In each arm of a toy robot, a forearm has to keep its angle while the upper arm swings. This part ties a pin on the fixed shoulder to a pin at the elbow, both 2.6 mm across and 30 mm apart, parallel to the joints. Each pin stands 6.5 mm from its joint's axis, and the shoulder's shaft there is 5.5 mm across its corners. The part moves in a gap 2.4 mm wide inside the arm. It swings 60 degrees about 2.3 times a second and carries up to 7 N, push or pull, before an overload detent lets go. There is grease but no upkeep. Yearly need is 400,000.

The load is small but reverses at every stroke, and both ends rub on plastic pins. Acetal slides well and stands the repeated push and pull, and at 400,000 a year a flat injection moulding is the plain choice.

The bar is 2.2 x 2 mm. Pushed with 7 N it is far from buckling: pi² x 2,600 x 1.47/30² = 42 N. The 2 mm thickness leaves 0.2 mm on each side in the 2.4 mm gap.

The eyes are 5.2 mm across, which keeps 1.2 mm of wall round the hole and stays clear of the shaft 6.5 mm away. The holes are 2.8 mm, so they run free on 2.6 mm pins. That play lets the forearm rock about 2 degrees each way, acceptable in a toy's fist. Both ends are alike, so the part can't be fitted the wrong way round.

CAD program (CadQuery, mm):

```python
"""Elbow link."""

import cadquery as cq

PLAY = 0.2
UPPER_ARM = 30
GUIDE_PIN_D = 2.6
LINK_W = 2.2
LINK_T = 2


def make_elbow_link():  # keeps the forearm nearly level as the upper arm swings
    ends = [(0, 0), (UPPER_ARM, 0)]
    pin_holes = (
        cq.Workplane("XY")
        .pushPoints(ends)
        .cylinder(LINK_T, (GUIDE_PIN_D + PLAY) / 2)
    )
    return (
        cq.Workplane("XY")
        .pushPoints([(UPPER_ARM / 2, 0)])
        .box(UPPER_ARM, LINK_W, LINK_T)
        .union(cq.Workplane("XY").pushPoints(ends).cylinder(LINK_T, 2.6))
        .cut(pin_holes)
    )


result = make_elbow_link()
```
